Both ends of a covered actuator's frame need closing, 3,000 pieces a year, indoors and within reach of knocks. The frame's outline, with z from its underside, is 100 mm wide from z 2 to 41, then slopes in to 62 mm at z 68, with corners of R3, R10 and R11. Two 90° V-grooves, 1 mm wide with R0.4 at the bottom, run along its top at y ±24.5 and must carry on over the covers' edges, and it offers M3 threads 9 mm deep at y ±40, z 10 and y ±44, z 39. The frame's roof starts 0.5 mm in from the end, its ceiling at z 65, and must be held up there when a hand leans on it with 100 N; at one end a bearing support 42 mm wide stands flush with the frame up to z 62.

At 3,000 a year a small two-plate mould pays, and ABS takes knocks. The cover is an 8 mm deep shell with 2.4 mm walls and 1° draft, so it leaves the mould without slides. Ribs 1.6 mm thick stiffen the face, thinner than the wall to limit sink marks.

Four bosses of 11 mm carry the M3 screws, whose heads sit 2.5 mm below the face, out of the way of knocks.

Two ribs continue as ledges, 4 mm long and 12 mm high, under the roof. They stand at y ±23.5, clear of the support's side at 21, with 0.2 mm of play to the ceiling. If one ledge takes the whole 100 N at its tip, the root sees 100 × 4 / (1.4 × 12² / 6) = 12 MPa, well within ABS. The outer face has two shallow panels and an oval knockout, 30 × 19 mm, on four bridges.

CAD program (CadQuery, mm):

```python
"""End cover. Its rim lies on Z = 0 and its outer face looks along +Z; Y is the height."""

from math import radians, tan
import cadquery as cq

CLEAR = {2: 2.4, 2.5: 2.9, 3: 3.4, 4: 4.5, 5: 5.5}
WIDTH = 100
SKIRT_Z, SKIRT_R = 2, 3
KNEE_Z, KNEE_R = 41, 10
ROOF_Z, ROOF_Y, ROOF_R = 68, 31, 11
GROOVE_Y, GROOVE_W, GROOVE_DEPTH = 24.5, 1, 0.5
END_SCREWS = [(s * y, z) for y, z in ((40, 10), (44, 39)) for s in (-1, 1)]
COVER_WALL = 3
END_T, END_WALL, END_EDGE_R, DRAFT = 8, 2.4, 0.8, 1
END_BORE_D, END_BORE_DEPTH, END_BOSS_D = 7.5, 5.5, 11
PANEL_DEPTH, PANEL_R = 0.5, 1.5
PANELS = [(21, 60, 30), (53, 43, 20)]  # height of the middle, width, height
KNOCKOUT_Z, KNOCKOUT_W, KNOCKOUT_H, KNOCKOUT_GAP, BRIDGE_W = 21, 30, 19, 2, 1.5
RIB_Y, RIB_Z, RIB_T = 23.5, 39, 1.6
LUG_L, LUG_H, LUG_PLAY = 4, 12, 0.2  # ledges that carry the top cover when it is leant on


def rounded(corners):
    """A closed wire from corners (u, v, radius)."""
    points = [cq.Vector(u, v, 0) for u, v, _ in corners]
    face = cq.Face.makeFromWires(cq.Wire.makePolygon(points, close=True))
    for point, (_, _, radius) in zip(points, corners):
        if radius:
            corner = min(face.Vertices(), key=lambda v: (v.Center() - point).Length)
            face = face.fillet2D(radius, [corner])
    return face.outerWire()


def both_sides(half):
    return half + [(-u, v, r) for u, v, r in reversed(half)]


GROOVE = [(GROOVE_Y + GROOVE_W / 2, ROOF_Z, 0), (GROOVE_Y, ROOF_Z - GROOVE_DEPTH, 0.4), (GROOVE_Y - GROOVE_W / 2, ROOF_Z, 0)]


def end_outline(skirt_r=SKIRT_R):
    return rounded(both_sides([(WIDTH / 2, SKIRT_Z, skirt_r), (WIDTH / 2, KNEE_Z, KNEE_R), (ROOF_Y, ROOF_Z, ROOF_R)]))


def end_cover_room():
    """The hollow of an end cover, before ribs and bosses."""
    return (
        cq.Workplane("XY")
        .add(end_outline(END_WALL + 1))
        .toPending()
        .offset2D(-END_WALL)
        .extrude(END_T - END_WALL, taper=DRAFT)
        .faces(">Z")
        .edges()
        .fillet(END_WALL / 4)
    )


room_depth = END_T - END_WALL
bosses = cq.Workplane("XY").pushPoints(END_SCREWS).circle(END_BOSS_D / 2).extrude(room_depth, taper=-DRAFT)
upright_ribs = (
    cq.Workplane("XY", origin=(0, 0, room_depth))
    .pushPoints([(-RIB_Y, RIB_Z), (RIB_Y, RIB_Z)])
    .rect(RIB_T, WIDTH)
    .extrude(-room_depth, taper=DRAFT)
)
cross_rib = (
    cq.Workplane("XY", origin=(0, RIB_Z, room_depth))
    .rect(WIDTH, RIB_T)
    .extrude(-room_depth, taper=DRAFT)
)
ties = (
    cq.Workplane("XY", origin=(0, 0, room_depth))
    .pushPoints([(y, z / 2) for y, z in END_SCREWS[:2]])
    .rect(END_BOSS_D / 2, END_SCREWS[0][1])  # ties the lower bosses to the rim
    .extrude(-room_depth, taper=DRAFT)
)
webs = bosses.union(upright_ribs).union(cross_rib).union(ties)

cover = (
    cq.Workplane("XY")
    .add(end_outline())
    .toPending()
    .extrude(END_T, taper=DRAFT)
    .faces(">Z")
    .edges()
    .fillet(END_EDGE_R)
)

groove = cq.Solid.extrudeLinear(
    cq.Face.makeFromWires(rounded(GROOVE)),
    cq.Vector(0, -tan(radians(DRAFT)) * 0.8, 1) * (END_T + 1),
)
cover = cover.cut(groove).cut(groove.translate(cq.Vector(-2 * GROOVE_Y, 0, 0)))

cover = cover.cut(end_cover_room().cut(webs))

lugs = (
    cq.Workplane("XY")
    .pushPoints([(s * RIB_Y, ROOF_Z - COVER_WALL - LUG_PLAY - LUG_H / 2) for s in (-1, 1)])
    .rect(RIB_T - 2 * (END_T - END_WALL) * tan(radians(DRAFT)), LUG_H)
    .extrude(-LUG_L, taper=DRAFT)
)
cover = cover.union(lugs)

for z, width, height in PANELS:
    panel = cq.Sketch().rect(width, height).vertices().fillet(PANEL_R)
    cover = cover.cut(
        cq.Workplane("XY", origin=(0, z, END_T)).placeSketch(panel).extrude(-PANEL_DEPTH, taper=5 * DRAFT)
    )

knockout = (
    cq.Sketch()
    .slot(KNOCKOUT_W - KNOCKOUT_H, KNOCKOUT_H)
    .slot(KNOCKOUT_W - KNOCKOUT_H, KNOCKOUT_H - 2 * KNOCKOUT_GAP, mode="s")
    .rect(WIDTH, BRIDGE_W, mode="s")
    .rect(BRIDGE_W, WIDTH, mode="s")
    .clean()
)
cover = cover.cut(
    cq.Workplane("XY", origin=(0, KNOCKOUT_Z, END_T)).placeSketch(knockout).extrude(-END_WALL, taper=3 * DRAFT)
)

screw_hole = (
    cq.Workplane("XZ")
    .polyline(
        [
            (0, 0),
            (CLEAR[3] / 2, 0),
            ((CLEAR[3] + 0.1) / 2, END_T - END_BORE_DEPTH),
            ((END_BORE_D - 0.2) / 2, END_T - END_BORE_DEPTH),
            (END_BORE_D / 2, END_T),
            (0, END_T),
        ]
    )
    .close()
    .revolve(360, (0, 0, 0), (0, 1, 0))
    .val()
)
cover = cover.cut(cq.Workplane("XY").pushPoints(END_SCREWS).eachpoint(lambda loc: screw_hole.moved(loc)))

result = cover
```
